- Fixed reading scale beside a crank's dial, and also the hand grip for turning the sleeve that it is screwed to.
- Datum: the sleeve's end face, z = 0, on the crank's axis.
- Fixing: two M4 holes, 8 mm deep, on opposite sides at 26 mm radius.
- A shaft nut 32 mm across turns on the axis, up to z = 8.
- The dial starts at z = 9.2. It is 94 mm in diameter and has 240 divisions, each 1.5° and worth one minute of arc.
- The pair must read to 10 seconds.
- The sleeve takes about 2 N m to turn, with oily hands.
- Handled daily; coolant splashes.
- Production: 300 a year.

To read 10 seconds, the vernier must gain a sixth of a minute at each line, which is 0.25° on this dial. Lines 2.75° apart do so against every second dial line, 3° apart. Thirteen lines give six steps to either side of zero, and the middle and end lines are longer.

The collar is 94 mm in diameter, flush with the dial, so the two sets of lines meet edge to edge. As a grip, that size needs 2 / 0.094 = 21 N along the rim at each side for 2 N m. A plain rim is too smooth for that: with oily hands, at a friction of about 0.1, it takes 21 / 0.1 = 210 N of squeeze, about twice what fingertips can give. So six evenly spaced round notches, 12 mm wide and 3 mm deep, are milled across the rim, with the lines midway between two of them and the corners rounded to 1 mm. Their sides rise 3 mm in 6 mm, so even without friction 21 × 6 / 3 = 42 N of squeeze is enough.

It is 9 mm thick, which leaves 0.2 mm to the dial. The 40 mm bore clears the turning nut by 4 mm all round. Countersunk M4 screws keep the face free.

It is turned from free-cutting steel, notched, engraved, tumbled, and plated in satin chrome against coolant and hands.

The part in build123d (millimetres):

```python
"""Vernier collar."""

from math import cos, radians, sin

from build123d import *

PITCH = {3: 0.5, 4: 0.7, 5: 0.8, 6: 1, 8: 1.25, 10: 1.5, 12: 1.75, 20: 1, 38: 1.5}
TICK_W, TICK_DEPTH = 0.3, 0.25
DIAL_D = 94
VERNIER_T = 9
NOTCHES, NOTCH_D, NOTCH_DEPTH = 6, 14, 3  # for the fingers; the diameter is the cutter's


def polar(r, angle):
    return r * cos(radians(angle)), r * sin(radians(angle))


def circle(r, count, start=0):
    return [polar(r, start + 360 * k / count) for k in range(count)]


def on(place, points):
    return [place * Pos(*point) for point in points]


def level(z, down=False):
    """The plane at height z, looking up or down."""
    return Pos(0, 0, z) * Rot(180 * down, 0, 0)


COLLAR_SCREWS = circle(26, 2)


class Holes:
    """Like holes. The z of each place points out of the metal."""
    def __init__(self, places, d, depth, kind="drill", counterbore=None, countersink=None):  # or tap, ream, bore
        self.places, self.d, self.depth = places, d, depth
        self.kind, self.counterbore, self.countersink = kind, counterbore, countersink

    @property
    def core(self):
        """Diameter and depth of the hole under a thread."""
        return round(self.d - PITCH[self.d], 1), self.depth + 3 * PITCH[self.d]

    @property
    def seats(self):
        """Where the screws' heads bear."""
        return [place * Pos(0, 0, -self.counterbore[1] if self.counterbore else 0) for place in self.places]


COLLAR_HOLES = {"screws": Holes(on(level(VERNIER_T), COLLAR_SCREWS), 4.5, VERNIER_T + 1, countersink=9)}
COLLAR_TICKS = [(165 + 2.75 * k, VERNIER_T - (5 if k % 6 == 0 else 3), VERNIER_T) for k in range(-6, 7)]  # 10 seconds


def outline(points, plane=Plane.XY):
    """A face through (u, v) or (u, v, corner radius)."""
    with BuildSketch(plane) as sketch:
        with BuildLine():
            Polyline([p[:2] for p in points], close=True)
        make_face()
        for u, v, *radius in points:
            if radius and radius[0]:
                fillet(sketch.vertices().sort_by_distance((u, v))[0], radius[0])
    return sketch.sketch


def half_section(points):
    """Half section of a turned piece, through (diameter, z), (diameter, z, chamfer) or (diameter, z, 0, radius)."""
    with BuildSketch(Plane.XZ) as sketch:
        add(Plane.XZ.to_local_coords(outline([(d / 2, z, *rest[1:]) for d, z, *rest in points], Plane.XZ)))
        for d, z, *rest in points:
            if rest and rest[0]:
                chamfer(sketch.vertices().sort_by_distance((d / 2, z))[0], rest[0])
    return sketch.sketch


def turn(points):
    revolve(half_section(points), Axis.Z)


def drill(table):
    for holes in table.values():
        steps = [(holes.d, holes.depth), holes.counterbore, holes.core if holes.kind == "tap" else None]
        with Locations(*[place * Pos(0, 0, 1) for place in holes.places]):
            for d, depth in filter(None, steps):
                Cylinder(d / 2, depth + 1, align=(Align.CENTER, Align.CENTER, Align.MAX), mode=Mode.SUBTRACT)
        if holes.countersink:
            with Locations(*holes.places):
                CounterSinkHole(holes.d / 2, holes.countersink / 2, holes.depth, 90)


def rim_ticks(r, ticks):
    vee = outline([(r - TICK_DEPTH, 0), (r + TICK_DEPTH, -TICK_W), (r + TICK_DEPTH, TICK_W)]).face()
    add([Solid.extrude(Rot(0, 0, angle) * Pos(0, 0, low) * vee, (0, 0, high - low)) for angle, low, high in ticks], mode=Mode.SUBTRACT)


with BuildPart() as collar:
    turn([(40, 0, 0.5), (DIAL_D, 0, 1), (DIAL_D, VERNIER_T), (40, VERNIER_T, 0.5)])
    with PolarLocations((DIAL_D + NOTCH_D) / 2 - NOTCH_DEPTH, NOTCHES, 165 + 180 / NOTCHES):  # the scale lies midway between two
        Cylinder(NOTCH_D / 2, 3 * VERNIER_T, mode=Mode.SUBTRACT)
    fillet(collar.edges().filter_by(Axis.Z).filter_by(lambda edge: abs(edge.center().Y) > 1), 1)  # the notches' corners, not the seams at y = 0
    drill(COLLAR_HOLES)
    rim_ticks(DIAL_D / 2, COLLAR_TICKS)

result = collar.part
```
